Make an LED look like a glowing eye in a curved face. Each product has two, so we need 100,000 a year.

Datum: the centre of the pocket floor that the part stands on, z up, x away from the head's axis. The pocket is 6.5 mm along y and 3.9 along x, with round ends. Its floor is 1 mm thick and has a 2.8 mm hole at the centre. The LED's top is at z -2.1.

A face plate closes the pocket. It lies between spheres of radius 41.1 and 42.3, both centred at x -30.27, z -21.8, and has an upright 3.3 mm hole on the z axis. The eye should end flush with its outside. There is no load beyond a fingertip, and the part has to stay in without glue.

Light has to travel from the LED to a surface nearly 10 mm above it, so this is a solid light guide, moulded in translucent blue polycarbonate.

A 2.4 mm foot passes through the floor and ends at z -1.6, 0.5 above the LED. The body is 6.2 x 3.6 mm with round ends, 0.15 smaller than the pocket all round. Its long shape stops it from turning, which matters because the top slopes. The body's top follows a sphere of radius 40.95, 0.15 under the face plate, and this shoulder keeps the part in.

A 3.1 mm pin continues through the plate and is shaped to the 42.3 sphere, so it ends flush. The surface slopes by about 46° there, which stretches the round pin into an oval eye about 4.4 mm long.

The part in build123d (millimetres):

```python
"""Eye diffuser. A light guide over its LED, shut in its pocket by the face plate; +x points away from the head's axis."""

from math import hypot, radians, tan
from build123d import *

DRAFT = 0.7
UP = (Align.CENTER, Align.CENTER, Align.MIN)
PLAY = 0.15
DOME_R = 42.3
DOME_CENTRE_Z = 24.2
VISOR_IN_R = DOME_R - 1.2
EYE_X, EYE_Y, EYE_D = 11, -28.2, 3.1
EYE_R = hypot(EYE_X, EYE_Y)
DIFFUSER_L, DIFFUSER_W, DIFFUSER_Z, DIFFUSER_FOOT = 6.2, 3.6, 46, (2.4, 1.6)  # the foot ends 0.5 over the LED


def lean(height, angle=DRAFT):
    return height * tan(radians(angle))


def profile(*corners, plane=Plane.XZ):
    """A section from corners (u, z) or (u, z, fillet radius)."""
    with BuildSketch(plane) as section:
        Polygon(*[c[:2] for c in corners], align=None)
        for u, z, radius in (c for c in corners if len(c) == 3):
            fillet(section.vertices().sort_by_distance((u, z))[0], radius)
    return section.sketch


def post(at, d, root_z, tip_z, foot=0):
    """A drafted round post, d across at its tip, with a fillet of radius `foot` at its root."""
    root_r = d / 2 + lean(abs(tip_z - root_z))
    sunk_z = root_z + (-0.1 if tip_z > root_z else 0.1)
    root = [(0, sunk_z), (root_r + foot + 0.1, sunk_z), (root_r + foot + 0.1, root_z), (root_r, root_z, foot)] if foot else [(0, root_z), (root_r, root_z)]
    with BuildPart(mode=Mode.PRIVATE) as solid:
        revolve(profile(*root, (d / 2, tip_z), (0, tip_z)), Axis.Z)
    return Pos(*at) * solid.part


def ball(sphere_r, from_z=DOME_CENTRE_Z):
    """A sphere about the centre of the face plate's spheres, from a height upward."""
    with BuildPart(mode=Mode.PRIVATE) as solid:
        with BuildSketch(Plane.XZ):
            with Locations((0, DOME_CENTRE_Z)):
                Circle(sphere_r)
            with Locations((0, from_z)):
                Rectangle(2 * sphere_r, 2 * sphere_r, align=(Align.MIN, Align.MIN), mode=Mode.INTERSECT)
        revolve(axis=Axis.Z)
    return solid.part


seat = Pos(-EYE_R, 0, -DIFFUSER_Z)
with BuildPart() as diffuser:
    with BuildSketch():
        SlotOverall(DIFFUSER_L, DIFFUSER_W, rotation=90)
    extrude(amount=12, taper=DRAFT)
    add(seat * ball(VISOR_IN_R - PLAY), mode=Mode.INTERSECT)
    Cylinder(EYE_D / 2, 12, align=UP)
    add(seat * ball(DOME_R), mode=Mode.INTERSECT)
    add(post((0, 0), DIFFUSER_FOOT[0], 0, -DIFFUSER_FOOT[1]))

result = diffuser.part
```
